The rear wheels of our paddy machine each need a hub, 200 a year in all. Datum is the outer face of the wheel bearing's inner ring, which the hub presses against; outward is positive.

The driving stub has a hexagon 33.9 mm across flats from 0 to 58 mm, then an M20 thread; a nut with a 37 mm washer pulls the hub tight from 60 mm. A mud seal, 50 mm inside, runs on the hub from 6 to 14 mm. The fixed case ends at 16 mm. The wheel's 12 mm steel spider has a 60.3 mm hole, stays on the hub for good, and must be centred at 30 mm. The wheel passes 850 N m and works in mud. It must come off for service.

The hub is turned from S355, which welds well to the spider, and a 34 mm hexagon is broached right through. The 0.1 mm of play across flats lets the wheel slide off once the nut is undone.

From the bearing outwards there are three diameters. The first is 50 mm, up to 17.5 mm, and is the seal's running surface. At the hexagon's corners it still has 25 - 19.6 = 5.4 mm of wall. Its end is the lead-in for the seal, a cone from 46.5 mm at the bearing to 50 mm at 5 mm, 1 mm before the seal. A plain 0.5 mm one would leave an edge of 49 mm, wider than the relaxed lips, which could fold or cut them each time the wheel goes on. At the cone's thin end 3.6 mm of wall is left at the corners. Next comes a 75 mm collar, from 17.5 to 24 mm. It clears the case by 1.5 mm, and the spider lies against its outer face, which centres the 12 mm plate at 30 mm. The last is 60 mm, up to the end at 60 mm: it fits the spider's hole and leaves 10 mm outside the hexagon's corners.

The hub is 2 mm longer than the stub's hexagon, so the nut clamps the hub. The 37 mm washer bears on only 82 mm² beside the flats, which limits the tightening. The washer itself limits it more: the nut's 28 mm face lies wholly over the hexagon, so a washer 3 mm thick dishes at about 10 kN, or 40 N m on the nut. It also leaves the hexagon's corners, 39.3 mm across, open to the mud. The stub's designer is therefore asked for a large M20 washer in its place, 60 mm wide and 4 mm thick, which covers the corners and takes four times the pull, about 40 kN or 160 N m on the nut. The hub's 60 mm end carries it all round the hexagon, and the nut sits 1 mm further out.

The part in build123d (millimetres):

```python
"""Rear hub."""

from build123d import *

EDGE, BROKEN_EDGE, LATHE_LENGTH = 0.5, 0.35, 650  # lead-in on turned edges; the smaller break is for pieces longer than LATHE_LENGTH, which this hub is not
REAR_PLANE = 30
HUB_LENGTH = 60
WHEEL_HEX = 34
SPIDER_T = 12
REAR_HUB = (0, [(46.5, 50, 5), (50, 17.5), (75, REAR_PLANE - SPIDER_T / 2), (60, HUB_LENGTH)], [(WHEEL_HEX - 0.5, HUB_LENGTH)])  # the cone leads the hub into the mud seal's lips


def outline(corners, plane=Plane.XY):
    """A polygon; a corner (x, y, r) is rounded."""
    with BuildSketch(plane) as sketch:
        Polygon(*[c[:2] for c in corners], align=None)
        for x, y, radius in [c for c in corners if len(c) == 3]:
            fillet(sketch.vertices().sort_by_distance((x, y, 0))[0], radius)
    return sketch.sketch


def stepped(start, steps):
    """Corners (r, z) of steps (diameter, end) and cones (diameter, diameter, end)."""
    corners = []
    for *diameters, end in steps:
        corners += [p for p in ((diameters[0] / 2, start), (diameters[-1] / 2, end)) if p not in corners[-1:]]
        start = end
    return corners


def turned_corners(profile):
    """The half section of (start, outer steps, inner steps), with lead-ins on its square outside edges."""
    start, outer, inner = profile
    ring = stepped(start, outer) + stepped(start, inner or [(0, outer[-1][-1])])[::-1]
    corners, edge = [], BROKEN_EDGE if outer[-1][-1] - start > LATHE_LENGTH else EDGE
    for a, b, c in zip(ring[-1:] + ring, ring, ring[1:] + ring[:1]):
        into, out = Vector(b) - Vector(a), Vector(c) - Vector(b)
        if b[0] and into.cross(out).Z > 0 and abs(into.dot(out)) < 1e-6 and min(into.length, out.length) > 2 * EDGE:
            corners += [tuple(Vector(b) + way.normalized() * edge)[:2] for way in (-into, out)]
        else:
            corners.append(b)
    return corners


def half_section(profile):
    return outline(turned_corners(profile), Plane.XZ)


def hexagon(flats, plane=Plane.XY):
    with BuildSketch(plane) as sketch:
        RegularPolygon(flats / 2, 6, major_radius=False)
    return sketch.sketch


with BuildPart() as hub:
    revolve(half_section(REAR_HUB), Axis.Z)
    extrude(hexagon(WHEEL_HEX), HUB_LENGTH, mode=Mode.SUBTRACT)

result = hub.part
```
